We need the plate that ties together the top of a mobile robot's lower frame; 200 a year, indoors, wiped daily. Datum: plate centre, underside z = 0, y rearward.

- Threads below: M6 (±150, ±90), (±100, ±208); M5 (±246, 95/135), (±20, −362/−263.5), (±262.5, ±82); M3 (±237.5, ±190).
- 5 mm dowels, 8 proud: (±246, 115), (0, −362).
- Posts above, M8 studs into walls below, 2 kN each: (±150, ±208).
- Springs on 30 mm seats push up 670 N: (±182.5, 100).
- Suspension buffers push up too: as stops, 4.2 kN at most, (±182.5, 0/286), (±100, −314); softer ones, 0.5 kN, (±72, −314).
- Wheels, 40 wide, rise to z = 1.2 at (±235, 0).
- 86 mm scanner hoods pass at (208, −338), (−208, 338).
- Cables need 270 x 390 open centrally.
- Two connectors on top: M4 (±11/±113, −228).
- Side panels at x = ±277: M4, y = 0, ±175, z = 5.
- End covers, inside 554 x 814, corners R52; rim threads M4 (±30, ±400), M3 (±174, ±402.5), (±272.5, ±302).

Posts, springs and covers all meet in this plate, so it must be flat, stiff and accurately drilled. I rout it from 10 mm 6061-T6 and powder coat it, with the threads and the dowel slots masked: the slots are only 0.1 mm wider than the dowels, and a coat on both faces would close that. The thickness also gives the side panels' M4 screws an edge to thread into.

The posts only press on it: 2,000 N on a 30 mm foot is about 3 MPa. The springs bend it. Each sits in a pocket 2 mm deep, and 670 N between screws 96 mm apart gives about 25 MPa in a 60 mm strip of the remaining 8 mm. The suspension's stops bend it more: 4,200 N acting 78 mm behind a post gives about 140 MPa in the 140 mm strip between the window and the side. 6061-T6 yields at 240 MPa or more, so the plate holds.

Pockets 6 mm deep over the wheels leave 4.8 mm of air at full bump. The central window is 274 x 392 mm and the scanner holes are 96 mm.

Three short slots take the dowels. The side ones run along x and the front one along y, so together they locate the plate without needing an exact pitch. The outline is 553 x 813 mm, which leaves the end covers 0.5 mm a side, but it widens to 554 mm where the side panels bear. The heads of the screws that hold it down end flush with the top or below it.

The part in CadQuery (millimetres):

```python
"""Slot floor."""

import math
import cadquery as cq


def both(*points):
    """The points and their images across the centre line x = 0."""
    return [(side * x, y) for side in (1, -1) for x, y in points]


def four(*points):
    """The points and their images across both centre lines."""
    return [(x, end * y) for end in (-1, 1) for x, y in both(*points)]


def half_turn(*points):
    """The points, and the same turned half round the origin."""
    return [(way * x, way * y) for way in (1, -1) for x, y in points]


def shifted(points, centre, angle=0):
    """The points turned by an angle and moved to a centre."""
    c, s = math.cos(math.radians(angle)), math.sin(math.radians(angle))
    return [(centre[0] + c * x - s * y, centre[1] + s * x + c * y) for x, y in points]


PITCH = {3: 0.5, 4: 0.7, 5: 0.8, 6: 1.0, 8: 1.25}
TAP_DRILL = {3: 2.5, 4: 3.3, 5: 4.2, 6: 5.0, 8: 6.8}
CLEAR = {3: 3.4, 4: 4.5, 5: 5.5, 6: 6.6, 8: 9.0}
SINK = 2.24  # ISO 10642: head diameter over thread diameter
CBORE = {3: (6, 3.5), 4: (8, 5), 5: (9.5, 5.5)}  # for ISO 4762 heads: diameter, depth
WIDTH, LENGTH, CORNER_R = 560, 820, 55
HALF_W, HALF_L = WIDTH / 2, LENGTH / 2
SKIN, PLATE = 3, 10
INNER_W = HALF_W - SKIN
POST_X, POST_Y = 150, 208
POSTS = four((POST_X, POST_Y))
WALL_T = 15
WALL_SCREW_Y = 90
CROSS_SCREW_X = 100
WINDOW_R = 12
WALL_SCREWS_ABOVE = four((POST_X, WALL_SCREW_Y), (CROSS_SCREW_X, POST_Y))
BLOCK_T = 20
BLOCK_SCREW = 20
DOWEL_D = 5
DOWEL_SLOT, DOWEL_MOUTH = (6.5, 5.1), 7  # three slots that point at the middle locate the slot floor
SPACERS = four((262.5, 82))
COVER_GAP = 0.5  # between the end covers and the plates that they wrap
LAND_HALF, LAND_TAPER = 235, 15  # the slot floor has its full width where the side panels bear on it
CORE_WINDOW = (274, 392)
WHEEL_RELIEF, WHEEL_RELIEF_R, WHEEL_RELIEF_DEPTH = (50, 70), 8, 6  # room over each wheel at full bump
TRACK = 470
SIDE_BLOCK_X, SIDE_BLOCK_Y, FRONT_BLOCK_Y = 246, 115, -362
HUB_ROOM = SIDE_BLOCK_X - BLOCK_T / 2 - POST_X - WALL_T / 2
INNER_BLOCK_Y = FRONT_BLOCK_Y + BLOCK_T + HUB_ROOM
BLOCKS = [((SIDE_BLOCK_X, SIDE_BLOCK_Y), 90), ((-SIDE_BLOCK_X, SIDE_BLOCK_Y), 90), ((0, FRONT_BLOCK_Y), 0), ((0, INNER_BLOCK_Y), 0)]
BLOCK_SCREWS = [p for centre, angle in BLOCKS for p in shifted(both((BLOCK_SCREW, 0)), centre, angle)]
BLOCK_DOWELS = [centre for centre, angle in BLOCKS[:3]]
DOWEL_SLOTS = [(centre, 90 - angle) for centre, angle in BLOCKS[:3]]
ARM_X = 182.5
SPRING_Y = 100
SEAT_POCKET = (30.4, 2)
SPRINGS_AT = both((ARM_X, SPRING_Y))
PANEL_TOP_SCREW_Y = (-175, 0, 175)
EDGE_TAP = 11
RIM_SCREWS_M3, RIM_SCREWS_M4 = both((174, -402.5), (272.5, -302)), both((30, -400))
SIDE_BRACKET_HEAD = (237.5, 190)
SCANNERS = half_turn((HALF_W - 72, 72 - HALF_L))
SCANNER_WELL_D = 96
HOLE_EDGE = 10
UNIT_EAR = 12
COUPLING = (90, 36, 26)
COUPLINGS_AT = both((62, -228))


def ears(case):
    """The screw holes of a unit: two on a narrow case, four on a wide one."""
    x = case[0] / 2 + UNIT_EAR / 2
    return both((x, 0)) if case[1] < 70 else four((x, case[1] / 2 - HOLE_EDGE))


COUPLING_SCREWS = [p for centre in COUPLINGS_AT for p in shifted(ears(COUPLING), centre)]


def core_depth(size, depth):
    """How deep the tap drill goes for a blind thread."""
    return depth + 3 * PITCH[size]


LAND = [(INNER_W - COVER_GAP, -LAND_HALF - LAND_TAPER), (INNER_W, -LAND_HALF), (INNER_W, LAND_HALF), (INNER_W - COVER_GAP, LAND_HALF + LAND_TAPER)]
SLOT_FLOOR_CBORES = {5: BLOCK_SCREWS + SPACERS, 4: half_turn(*RIM_SCREWS_M4), 3: half_turn(*RIM_SCREWS_M3)}


def make_slot_floor():
    inset = SKIN + COVER_GAP
    corner_x, corner_y = HALF_W - inset, HALF_L - inset
    plate = (
        cq.Workplane("XY")
        .polyline(half_turn((corner_x, -corner_y), *LAND, (corner_x, corner_y)))
        .close()
        .extrude(PLATE)
        .edges("|Z")
        .edges("<Y or >Y")
        .fillet(CORNER_R - inset)
    )
    window = cq.Workplane("XY").rect(*CORE_WINDOW).extrude(PLATE).edges("|Z").fillet(WINDOW_R)
    reliefs = (
        cq.Workplane("XY")
        .pushPoints(both((TRACK / 2, 0)))
        .rect(*WHEEL_RELIEF)
        .extrude(WHEEL_RELIEF_DEPTH)
        .edges("|Z")
        .fillet(WHEEL_RELIEF_R)
    )
    seat_d, seat_depth = SEAT_POCKET
    seats = cq.Workplane("XY").pushPoints(SPRINGS_AT).circle(seat_d / 2).extrude(seat_depth)
    plate = plate.cut(window).cut(reliefs).cut(seats)

    for centre, angle in DOWEL_SLOTS:
        plate = plate.cut(cq.Workplane("XY").center(*centre).slot2D(*DOWEL_SLOT, angle).extrude(PLATE))
    mouth = cq.Solid.makeCone(DOWEL_MOUTH / 2, DOWEL_D / 2, (DOWEL_MOUTH - DOWEL_D) / 2)
    plate = plate.cut(cq.Workplane("XY").pushPoints(BLOCK_DOWELS).eachpoint(lambda loc: mouth.moved(loc)))

    plate = (
        plate.faces(">Z")
        .workplane(origin=(0, 0, 0))
        .pushPoints(SCANNERS)
        .hole(SCANNER_WELL_D)
        .pushPoints(POSTS)
        .hole(CLEAR[8])
        .pushPoints(WALL_SCREWS_ABOVE)
        .cskHole(CLEAR[6], SINK * 6, 90)
        .pushPoints(four(SIDE_BRACKET_HEAD))
        .cskHole(CLEAR[3], SINK * 3, 90)
        .pushPoints(COUPLING_SCREWS)
        .hole(4)
    )
    for size, points in SLOT_FLOOR_CBORES.items():
        plate = plate.pushPoints(points).cboreHole(CLEAR[size], *CBORE[size])

    # The threads for the side panels' upper screws.
    edge_points = [(y, 0) for y in PANEL_TOP_SCREW_Y]
    for side in (">X", "<X"):
        plate = (
            plate.faces(side)
            .workplane(origin=(0, 0, PLATE / 2))
            .pushPoints(edge_points)
            .hole(TAP_DRILL[4], core_depth(4, EDGE_TAP))
            .pushPoints(edge_points)
            .hole(4, EDGE_TAP)
        )
    return plate


result = make_slot_floor()
```
